Inside a rover's hull, a 27 kg robot arm with 3 kg in its hand needs a floor to stand on. Ten a year. Coordinates are from the vehicle's middle, x across and y to the rear.

- It lies on two rails with M6 nuts at x ±139, y -95, 90 and 275. The hull's walls are at x ±154. Each rail is an angle whose upright leg, 3 mm thick, stands against the wall beside the plate, so the room ends at x ±151.
- The arm stands on four posts, each with an M8 screw from below, at x ±108, y -78 and 157. It turns about an upright axis at x 0, y 112.
- The arm can tilt it with 101 N m in any direction and twist it with 76 N m.
- Keep 20 mm free for cables ahead of it, where a tray ends at y -140. A ledge begins at y 298.
- Two computers stand above it on a sled, held at (±80, 26) and (±86, 277) by M4 screws. Their leads come up from below at y 200 to 240, within 70 mm of the middle.
- Three small units hang below on M4 screws: (-45, 9 and -99), (45, -29 and -91), (±36, 65).

Everything here is a flat pattern of holes, so I have it laser-cut from 10 mm aluminium sheet. The ten M4 holes are too small for the laser in this thickness: it only marks them, and I drill them 3.3 mm and tap them. There is nothing to mill.

The posts stand 216 mm apart across and 235 mm along. Tilting is worst towards a corner, where one post takes 101 N m / 2 x √(1/(0.216 m)² + 1/(0.235 m)²) = 318 N. The weight, 294 N at y 112, lies nearer the rear posts, and each of them takes 294 N x 190 / 235 / 2 = 119 N of it. A rear post stands 31 mm inside the line of the rail's screws, so the plate bends with about 437 N x 0.031 m = 13.5 N m. Over a strip 60 mm wide that is some 14 MPa. Strength would allow thinner sheet, but any tilt here is magnified at the arm's hand, and 10 mm also gives the M4 screws a long thread.

The outline is 300 x 405 mm. It leaves 1 mm to each rail's upright leg and 25 mm to the tray. A window of 150 x 157 mm lets the computers' leads up, and beside it 75 mm of plate remains under the rear posts.

The part in FreeCAD (millimetres):

```python
"""Arm plate."""

import math
import FreeCAD as App
import Part
from FreeCAD import Vector


def ring(circle, count, start=0):
    """Points on a bolt circle."""
    return [(circle / 2 * math.cos(a), circle / 2 * math.sin(a)) for a in (math.radians(start + 360 * k / count) for k in range(count))]


SIDES = (-1, 1)
CLEAR = {3: 3.4, 4: 4.5, 5: 5.5, 6: 6.6, 8: 9, 10: 11}
HULL_IN = 154
RAIL_X = 139
PLATE_T, PLATE_Y, PLATE_SCREWS = 10, (-115, 290), (-95, 90, 275)
UNITS = {"Access point": (60, 58, 22), "Shunt regulator": (96, 58, 30), "Brake resistor": (50, 30, 16)}
UNDER_PLATE = {"shunt": ("Shunt regulator", -45, -45, 90), "resistor": ("Brake resistor", 45, -60, 90), "access point": ("Access point", 0, 65, 0)}
EAR = 6
SLED_STUDS = [(side * 80, 26) for side in SIDES]
SLED_SCREWS = [(side * 86, 277) for side in SIDES]
ARM_Y = 112
BASE_POSTS = [(side * 108, y) for side in SIDES for y in (45, -190)]


def patch(x0, x1, y0, y1, z0, z1, r):
    """A block between limits, with corner radius r."""
    block = Part.makeBox(x1 - x0, y1 - y0, z1 - z0, Vector(x0, y0, z0))
    return block.makeFillet(r, [e for e in block.Edges if e.BoundBox.ZLength > (z1 - z0) / 2])


def drill(points, d):
    """Drilled holes, right through the plate."""
    return [Part.makeCylinder(d / 2, PLATE_T + 2, Vector(x, y, -1)) for x, y in points]


def ears(name, x=0, y=0, turn=0):
    """Where the two screws of a boxed unit lie."""
    return [(x + u, y + v) for u, v in ring(UNITS[name][0] + 2 * EAR, 2, turn)]


plate = patch(4 - HULL_IN, HULL_IN - 4, *PLATE_Y, 0, PLATE_T, r=6)
plate = plate.cut(patch(-75, 75, 105, 262, -1, PLATE_T + 1, r=15))

holes = drill([(side * RAIL_X, y) for side in SIDES for y in PLATE_SCREWS], 7.2)
holes += drill([(x, ARM_Y + y) for x, y in BASE_POSTS], CLEAR[8])
# M4 threads, modelled at their outer diameter
holes += drill(SLED_STUDS + SLED_SCREWS + [p for unit in UNDER_PLATE.values() for p in ears(*unit)], 4)

result = plate.cut(holes)
Part.show(result)
```
